This piece closes the gas chamber on top of a sealed motorcycle battery, holds down its vent plug and carries the warning label under a 150 N strap. From the centre of the battery's top face, the ABS lid has a recess 1.5 mm deep with a 1 mm glue ledge, reaching x = ±52.5 mm and from y = -11.5 to 30.6 mm; beyond x = ±39.1 mm it runs on to the deck's front face at y = -13 mm. There, two openings 13.4 mm wide drop to cured resin 12 mm down and must be screened from view and dirt. They break the ledge from the front to y = 1.5 mm, where a long wall, 1 mm thick and level with the ledge, shuts the gas chamber off from them. Five cross walls of the same height, 17.9 mm apart, bear the plate too; a gap 4 mm wide and 3 mm deep in the top of each lets the gas through to the plug. Valve caps end 2.2 mm below the top face, the plug stands 0.4 mm above the ledge, and gas arrives in a 3 mm channel at the right edge, y = 9.5 mm. Yearly need: 300,000.

A flat plate 1.5 mm thick fills the recess flush, which gives the label an even bed. Its underside stops the valve caps after 0.7 mm of lift and presses the plug down by 0.4 mm, so gas cannot slip over it.

I mould it in ABS like the lid, so both take the same glue and grow alike with heat. The outline, 104.6 x 43.2 mm over the ears, leaves 0.2 mm to the recess's walls.

The only way out is a notch 3 mm wide and 1.5 mm deep in the right edge, over the gas channel. The rest of the edge stays whole, but the ears have no ledge under them. So the unbroken glue line follows the ledge round the gas chamber and closes along the wall at y = 1.5 mm; with glue on the ledge alone, gas would pass the plug and leave through the two openings. The cross walls get glue as well. Only their gaps and the channel at the notch stay free of it, or gas is shut in.

Two ears reach forward over the openings, and an apron hangs from each: 12.9 mm wide, 1.2 mm thick and 10 mm tall. It stops 0.5 mm above the resin, so an uneven pour cannot hold the cover up. Half a degree of draft frees the aprons from the mould.

The model, in CadQuery:

```python
"""Valve cover."""

import cadquery as cq

HEIGHT = 85
PLAY = 0.1
DEEP_DRAFT = 0.5
SHELF_Z = 73
COVER_X, COVER_BACK, COVER_FRONT, EAR_X, EAR_FRONT = 52.3, 30.4, -11.3, 39.3, -12.8
VENT_Y, VENT_W, VENT_DEPTH = 9.5, 3, 1.5
COVER_T = 1.5
APRON_T = 1.2
APRON_GAP = 0.5

cover = (
    cq.Workplane("XY")
    .polyline([
        (COVER_X, EAR_FRONT), (COVER_X, COVER_BACK), (-COVER_X, COVER_BACK), (-COVER_X, EAR_FRONT),
        (-EAR_X, EAR_FRONT), (-EAR_X, COVER_FRONT), (EAR_X, COVER_FRONT), (EAR_X, EAR_FRONT),
    ])
    .close()
    .extrude(-COVER_T)
    .edges("|Z").edges(">Y").fillet(1)
)

vent = (
    cq.Workplane("XY", origin=(COVER_X, VENT_Y, 0))
    .rect(2 * VENT_DEPTH, VENT_W)
    .extrude(-COVER_T)
    .edges("|Z").fillet(0.2)
)

# aprons screen the deck's openings above the resin
apron_profile = cq.Sketch().rect(COVER_X - EAR_X - PLAY, APRON_T).vertices().fillet(0.3)
apron = (
    cq.Workplane(cq.Plane(
        origin=((COVER_X + EAR_X) / 2, (EAR_FRONT + COVER_FRONT) / 2, -COVER_T),
        xDir=(1, 0, 0),
        normal=(0, 0, -1),
    ))
    .placeSketch(apron_profile)
    .extrude(HEIGHT - SHELF_Z - APRON_GAP - COVER_T, taper=DEEP_DRAFT)
)

result = cover.cut(vent).union(apron).union(apron.mirror("YZ"))
```
